Underside of a round 4.2 kg floor robot, 200,000 a year. It closes the battery bay and carries 41 N if it grounds on a 20 mm threshold. Flame rules for battery housings apply.

Positions are x/y from the body's centre (left, rear), heights from the floor, in mm.

Chassis underside: 24.5. Screw posts end at 19: 74.5/-115.5, -93.5/-119, -147.5/27.5, -101.5/27.5, 144.5/56. Battery: 135 × 37.6, centre 0/-81.4, underside 14.

To rest or stop: suction head's tabs, ±96/-62, at 19; wheel pivot pins, inner ends ±105/-58, at 26.5; suction head's hinge pins, in slots that are open below, ±84/12, undersides at 15; bumper strip's tongues, ±86/-132 and ±151/-53, undersides at 22.2.

Keep clear: wheels with arms, x ±109 to ±143, y -45.5 to 36; their pivot brackets, x ±106 to ±145, y -76.5 to -54, above 19.6; suction head, 209 × 61, centre 0/-28; brush hub, 27 across, -114/-93; caster, radius 23.7, 0/-132.5; mop pads, radius 69, ±66/105, the right one moving 41 outward; bumper strip, above 22.2 at the front, or 23.7 within 24° of dead ahead, and its screw heads, above 21.4.

Sensors look down at ±51.5/-147.5, ±154.7/-24.7 and -31.5/-151.

Recessed in the underside: a label, 107 × 37, centre 0/-80.5; a notch for a fingernail behind the suction head; the dock's catch, from 0/39 to 0/58.

A wide thin shell with many openings, next to a battery, is a moulding in flame-rated PC-ABS. The belly lies 10 above the floor and is 2.8 thick, because it takes the scrapes.

At the front, over 44 degrees, the edge ends in a 60 degree slope, so a threshold lifts the robot instead of stopping it. A front rim at 21.2 is low enough for the bumper strip to slide over it, but not for the strip's screw heads: when the tongues rest on their ribs, the heads sink to 21.17 and would catch on the rim as the bumper is pushed in. So on both sides of the slope the rim comes down to 20.7, which leaves them almost 0.5.

Four ribs, 1.2 thick, bring the floor up to the battery's underside at 14. Two more ribs catch the suction head's tabs at 19, and two posts stand 0.45 from the pivot pins, so the pins can't work out. Two short ribs keep the head's hinge pins up in their slots, and four lie 0.2 under the bumper strip's tongues. Of these four, the two at ±151/-53 are 8 long and start at 18. At ±86/-132 the floor falls to 17.4, and the rear ends of such ribs would hang up to 0.6 over it, which a mould can't form. So these two are 6 long and start at 17.3, which lies inside the sloping floor over their whole length.

The five screws sit in wells, their heads at 17.5, out of reach of the floor. There 1.5 of wall bears on the posts.

Round the pads the rear edge keeps 71.5 from their axes, 2.5 clear. On the right it runs on straight, so the pad can move outward. The right wheel's opening breaks through it there, 28 wide, and a screw on each side holds the ends. A dish round the brush hub gives the bristles room.

CAD program (CadQuery, mm):

```python
"""Bottom cover."""

from math import acos, atan2, cos, degrees, dist, radians, sin, sqrt, tan
import cadquery as cq

DRAFT = 0.6
SHUT = 3  # the lean of edges along which a mould's halves shut on each other
STOUT = 2.8
WALL = 2
LARGE_CLEAR = 3.2
ORIGIN = (0, 0)
RIM = 175
NOSE = 165.5
TAIL = 172.2
BELLY, PLATEAU, COVER_TOP, SKIRT = 10, 14, 21.2, 22.2  # heights
RIM_TOP = 20.7  # the front rim beside the lead-in, where the heads of the strip's screws pass over it
FLOOR_LOW = 24.5
RAMP_FOOT, RAMP_BLEND = 141, 118
CHIN, CHIN_SLOPE, CHIN_RISE = 22, 60, 1.5  # the lead-in for thresholds: half its sector and its slope in degrees, and how far its lip and the strip rise
STEP_FOOT, STEP_HEAD, STEP_BLEND = 19.5, 29, 14
WAIST = 7
WAIST_SLANT = 42
COVER_SCREWS = [(74.5, -115.5), (-93.5, -119), (-147.5, 27.5), (-101.5, 27.5), (144.5, 56)]
WELL_R = 4
WELL_SEAT = 17.5
LABEL = (-53.5, 53.5, -99, -62, 6)
KEEL_HALF, KEEL_END = 10, 39
GUIDE_PEG = (82, -132)
GUIDE_TONGUE = (151, -53)
CLIFFS = [((51.5, -147.5), 19), ((-51.5, -147.5), -19), ((154.7, -24.7), 81), ((-154.7, -24.7), -81)]
CLIFF_WINDOW = (18, 9)
SENSOR_SEAT = 19
CARPET, CARPET_R = (-31.5, -151), 6.5
WHEEL_GAP = (108, 144.5, -46, 18, 136, 39.5)  # the opening: x, x, y, y, and x, y of its narrower rear part
PIVOT = (-58, 26.5)
CASTER = (0, -132.5)
CASTER_WELL = 24.5
GUARD = (-104.5, 104.5, -58.5, 2.5, 12)
HINGE = (12, 17)
HINGE_X = 81
FLANGE = 19
REST = (96, -62)
BRUSH = (-114, -93)
BRUSH_HUB_R = 13.5
DISH = (30, 42, 17)
PAD = (66, 105)
PAD_GAP = 71.5
BATTERY_Y = -81.4
BATTERY_LOW = 14


def toward(start, length, angle):
    """The point that lies length from start, at angle degrees from +X."""
    return (start[0] + length * cos(radians(angle)), start[1] + length * sin(radians(angle)))


def bearing_of(start, end):
    return degrees(atan2(end[1] - start[1], end[0] - start[0]))


def both(x, y):
    """The point and its mirror image across the centre line."""
    return [(x, y), (-x, y)]


def level(z):
    return cq.Workplane("XY", origin=(0, 0, z))


def outline(plane, *corners):
    """A polygon; a corner (x, y, r) is rounded."""
    path = plane.moveTo(*corners[0])
    for i, (x, y, *rounding) in enumerate(corners[1:], 1):
        if not rounding:
            path = path.lineTo(x, y)
            continue
        r = rounding[0]
        back = bearing_of((x, y), corners[i - 1])
        ahead = bearing_of((x, y), corners[(i + 1) % len(corners)])
        half = ((ahead - back + 180) % 360 - 180) / 2
        reach = r / tan(radians(abs(half)))
        crown = toward((x, y), r / sin(radians(abs(half))) - r, back + half)
        path = path.lineTo(*toward((x, y), reach, back)).threePointArc(crown, toward((x, y), reach, ahead))
    return path.close()


def block(x0, x1, y0, y1, z0, z1, draft=0):
    """A block that is true at z0 and leans in toward z1."""
    return level(z0).center((x0 + x1) / 2, (y0 + y1) / 2).rect(x1 - x0, y1 - y0).extrude(z1 - z0, taper=draft)


def sector(plane, r0, r1, a0, a1):
    """Part of a ring, from angle a0 to a1."""
    middle = (a0 + a1) / 2
    return (
        plane.moveTo(*toward(ORIGIN, r0, a0))
        .lineTo(*toward(ORIGIN, r1, a0))
        .threePointArc(toward(ORIGIN, r1, middle), toward(ORIGIN, r1, a1))
        .lineTo(*toward(ORIGIN, r0, a1))
        .threePointArc(toward(ORIGIN, r0, middle), toward(ORIGIN, r0, a0))
        .close()
    )


def belt(plane, a, b):
    """The outline of a band laid round two circles (x, y, r)."""
    bearing = bearing_of(a, b)
    swing = degrees(acos((a[2] - b[2]) / dist(a[:2], b[:2])))
    return (
        plane.moveTo(*toward(a, a[2], bearing - swing))
        .lineTo(*toward(b, b[2], bearing - swing))
        .threePointArc(toward(b, b[2], bearing), toward(b, b[2], bearing + swing))
        .lineTo(*toward(a, a[2], bearing + swing))
        .threePointArc(toward(a, a[2], bearing + 180), toward(a, a[2], bearing - swing))
        .close()
    )


def spun(*profile, at=ORIGIN):
    """A body of revolution about an upright axis, from its (r, z) or (r, z, fillet) corners."""
    return outline(cq.Workplane("XZ"), *profile).revolve(360, (0, 0, 0), (0, 1, 0)).translate((at[0], at[1], 0))


def cover_plan(inset, z):
    """The cover's outline, moved in by inset; its sides run on past the circle of the tail."""
    nose, gap = NOSE - inset, PAD_GAP + inset
    tip_r = 12
    tip = (0, PAD[1] - sqrt((PAD_GAP + tip_r) ** 2 - PAD[0] ** 2))
    left_pad, right_pad = both(*PAD)
    slant = toward((NOSE, WAIST), 8.3, WAIST_SLANT)
    corner = toward(ORIGIN, TAIL, bearing_of(ORIGIN, slant))
    slope = bearing_of((NOSE, WAIST), corner)
    waist = (nose, WAIST + inset * tan(radians(45 - slope / 2)))
    side = toward(waist, 40, slope)
    cusp = toward(left_pad, gap, bearing_of(left_pad, tip))
    # the bend that leads from the straight edge behind the right pad to the tail
    right_end = toward(ORIGIN, TAIL, 160.6)
    run, rise = right_end[0] + 122, right_end[1] - (PAD[1] - PAD_GAP)
    bend_r = (run**2 + rise**2) / (2 * rise)
    bend = (-122, PAD[1] - PAD_GAP + bend_r)
    return (
        level(z)
        .moveTo(-nose, 0)
        .threePointArc((0, -nose), (nose, 0))
        .lineTo(*waist)
        .lineTo(*side)
        .lineTo(side[0], PAD[1])
        .lineTo(PAD[0] + gap, PAD[1])
        .threePointArc(toward(left_pad, gap, -90), cusp)
        .threePointArc(toward(tip, tip_r - inset, 90), (-cusp[0], cusp[1]))
        .threePointArc(toward(right_pad, gap, -60), toward(right_pad, gap, -90))
        .lineTo(-122, PAD[1] - gap)
        .threePointArc(toward(bend, bend_r + inset, -135), toward(bend, bend_r + inset, 180))
        .lineTo(-side[0], bend[1])
        .lineTo(-side[0], side[1])
        .lineTo(-waist[0], waist[1])
        .close()
        .val()
    )


def cover_block(inset, top):
    """The cover's outline as a block that is true at the top and leans in toward its foot."""
    foot = 5
    lean = (top - foot) * tan(radians(DRAFT))
    sides = cq.Solid.makeLoft([cover_plan(inset + lean, foot), cover_plan(inset, top)], True)
    # the straight edge between the left pad and the tail
    left_end, pad_end = toward(ORIGIN, TAIL, 29.5), toward(PAD, PAD_GAP, -30)
    angle = bearing_of(pad_end, left_end)
    edge = (
        cq.Workplane("XY", origin=(*toward(pad_end, inset, angle - 90), top))
        .transformed(rotate=(0, 0, angle))
        .center(15, 15)
        .rect(90, 30)
        .extrude(foot - top, taper=-DRAFT)
    )
    return level(top).circle(TAIL - inset).extrude(foot - top, taper=DRAFT).intersect(sides).cut(edge)


def brush_dish(inset):
    low, slope = BELLY + inset * STOUT / WALL - 1, inset * 0.4
    return spun((0, low), (DISH[1] + 1.7 + slope, low), (DISH[0] + slope, DISH[2] + inset, 8 + inset), (0, DISH[2] + inset), at=BRUSH)


def front_sector(half, z0, z1):
    left, right = -90 - half, -90 + half
    corners = [toward(ORIGIN, r, a) for r, a in ((NOSE - 6, left), (2 * RIM, left), (2 * RIM, right), (NOSE - 6, right))]
    return level(z0).polyline(corners).close().extrude(z1 - z0, taper=SHUT)


def chin_room(inset):
    """What the lead-in takes off the cover's front: a threshold that passes under the bumper meets this slope and not the rim."""
    low, high = PLATEAU, FLOOR_LOW + 2
    r = lambda z: NOSE - inset * 0.9 + (z - SKIRT) / tan(radians(CHIN_SLOPE))
    slope = spun((r(low), low), (RIM, low), (RIM, high), (r(high), high))
    return slope.intersect(front_sector(CHIN + inset * 0.3, low - 1, high + 1))


def cover_form(inset):
    """The bottom cover as a solid, or what lies inset inside it."""
    low, slope = BELLY + inset * STOUT / WALL, inset * 0.4
    foot, head, high = STEP_FOOT - slope, STEP_HEAD - slope, PLATEAU + inset
    top = FLOOR_LOW + (1 if inset else 0)
    form = spun(
        (0, low),
        (RAMP_FOOT - slope / 2, low, RAMP_BLEND - inset),
        (NOSE - slope / 2, COVER_TOP - WALL - 0.3 + inset),
        (RIM + 5, COVER_TOP - WALL - 0.2 + inset),
        (RIM + 5, top),
        (0, top),
    )
    form = form.intersect(cover_block(inset * 0.9, top)).cut(chin_room(inset))

    # the step up to the mops, round the left pad, and the keel that crosses it
    rise = [(foot - 5, low - 2), (foot - 5, low - 0.1), (foot, low - 0.1, STEP_BLEND - inset), (head, high, STEP_BLEND + inset), (PAD[1], high), (PAD[1], low - 2)]
    keel = block(-KEEL_HALF + inset, KEEL_HALF - inset, 0, KEEL_END - inset, 20, 5, DRAFT)
    step = outline(cq.Workplane("YZ", origin=(-RIM, 0, 0)), *rise).extrude(RIM + PAD[0]).cut(keel)
    quarter = cq.Workplane("XY").box(100, 100, 60).translate((PAD[0] + 50, PAD[1] - 50, 0))
    bend = spun(*[(PAD[1] - y, z, *r) for y, z, *r in rise], at=PAD).intersect(quarter)
    form = form.cut(step).cut(bend)

    # the dish round the side brush, the caster's well and the slope behind it
    form = form.cut(brush_dish(inset))
    form = form.cut(level(5).center(*CASTER).circle(CASTER_WELL + 0.3 + inset * 0.8).extrude(25, taper=DRAFT))
    mouth = cq.Wire.makeCircle(CASTER_WELL - 0.5 + inset * 0.8, cq.Vector(0, CASTER[1] + 8.7, low - 1), cq.Vector(0, 0, 1))
    form = form.cut(cq.Solid.extrudeLinear(cq.Face.makeFromWires(mouth), cq.Vector(0, -8.7, 6.5)))

    # recesses for the sensors and the screws
    seat, grow = SENSOR_SEAT + inset * 0.8, inset * 0.8
    for at, angle in CLIFFS[:1] + CLIFFS[2:]:
        form = form.cut(level(seat).center(*at).slot2D(21 + 2 * grow, 12 + 2 * grow, angle).extrude(5 - seat, taper=-10))
    form = form.cut(belt(level(seat), (-54.5, -145, 8.6 + grow), (-32, -151.5, 8.4 + grow)).extrude(5 - seat, taper=-20))
    wells = level(5).pushPoints(COVER_SCREWS).circle(WELL_R + 0.1 + inset * 0.75)
    return form.cut(wells.extrude(WELL_SEAT + inset * 0.75 - 5, taper=DRAFT))


def wheel_gap():
    x0, x1, y0, y1, x2, y2 = WHEEL_GAP
    gap = level(5).polyline([(x0, y0), (x1, y0), (x1, y1), (x2, y1), (x2, y2), (x0, y2)]).close().extrude(25)
    return gap.mirror("YZ", union=True)


def strip_room():
    """Where the bumper's strip passes over the cover's front and over the lead-in's lip."""
    over = (
        cq.Workplane("YZ")
        .polyline([(-2 * RIM, COVER_TOP), (17.5, COVER_TOP), (18, FLOOR_LOW), (-2 * RIM, FLOOR_LOW)])
        .close()
        .extrude(2 * RIM, both=True)
    )
    lip = front_sector(CHIN + 1, COVER_TOP, COVER_TOP + CHIN_RISE).cut(level(COVER_TOP - 1).circle(NOSE - 3).extrude(CHIN_RISE + 2))
    return over.cut(lip)


cover = cover_form(0).cut(cover_form(WALL)).cut(strip_room())
head_room = sector(level(RIM_TOP), NOSE - 3, RIM, CHIN - 88, -1).extrude(SKIRT - RIM_TOP)
cover = cover.cut(head_room).cut(head_room.mirror("YZ"))  # room for the heads of the strip's screws

# ribs under the battery, the bumper strip's tongues and the suction head's hinge pins
cover = cover.union(level(BELLY + 1).pushPoints([(x, BATTERY_Y) for x in (-55, -20, 20, 55)]).rect(1.2, 30).extrude(BATTERY_LOW - BELLY - 1))
pegs = level(17.3).pushPoints(both(GUIDE_PEG[0] + 4.2, GUIDE_PEG[1])).slot2D(6, 1.4, 90)
cover = cover.union(pegs.extrude(SKIRT - 0.2 - 17.3, taper=DRAFT))  # short and low, so that their feet lie inside the sloping floor
cover = cover.union(level(18).pushPoints(both(*GUIDE_TONGUE)).slot2D(8, 1.4, 90).extrude(SKIRT - 0.2 - 18, taper=DRAFT))
cover = cover.union(level(BELLY + 1).pushPoints(both(HINGE_X + 3, HINGE[0])).rect(4, 1.6).extrude(HINGE[1] - 2.15 - BELLY - 1, taper=DRAFT))

# when the robot is lifted, the suction head sinks onto two rests; two posts keep the wheels' pivot pins in
rest = block(REST[0] - 2, 103.5, REST[1] - 0.9, REST[1] + 0.9, BELLY + 2, FLANGE, DRAFT)
post = block(102.8, 104.7, REST[1] - 1.2, PIVOT[0] + 1.5, BELLY + 2, PIVOT[1], DRAFT)
for rib in (rest, post):
    cover = cover.union(rib).union(rib.mirror("YZ").cut(brush_dish(1)))

# openings
cover = cover.cut(wheel_gap())
cover = cover.cut(block(GUARD[0] - 1, GUARD[1] + 1, GUARD[2] - 1, GUARD[3] + 1.3, 5, 30).edges("|Z").fillet(GUARD[4] + 1))
cover = cover.cut(level(5).center(*BRUSH).circle(BRUSH_HUB_R + 1.75).extrude(25))
for at, angle in CLIFFS:
    cover = cover.cut(level(SENSOR_SEAT - 1).center(*at).slot2D(*CLIFF_WINDOW, angle).extrude(31 - SENSOR_SEAT))
cover = cover.cut(level(SENSOR_SEAT - 1).center(*CARPET).circle(CARPET_R + 0.2).extrude(31 - SENSOR_SEAT))
cover = cover.cut(level(WELL_SEAT - 1).pushPoints(COVER_SCREWS).circle(LARGE_CLEAR / 2).extrude(31 - WELL_SEAT))

# label field, a notch for a fingernail behind the suction head, and the docking catch behind the keel
cover = cover.cut(level(BELLY).center(0, GUARD[3] + 1.3).slot2D(10, 4).extrude(0.6))
cover = cover.cut(block(*LABEL[:4], BELLY, BELLY + 0.4).edges("|Z").fillet(LABEL[4]))
for y0, y1 in ((KEEL_END + 0.3, KEEL_END + 1.8), (KEEL_END + 2.8, KEEL_END + 6.5)):
    cover = cover.cut(block(-KEEL_HALF + 0.4, KEEL_HALF - 0.4, y0, y1, PLATEAU, PLATEAU + 1))
cover = cover.cut(block(-6.5, 6.5, 48.5, 58, PLATEAU, PLATEAU + 0.6).edges("|Z").fillet(1.5))

result = cover
```
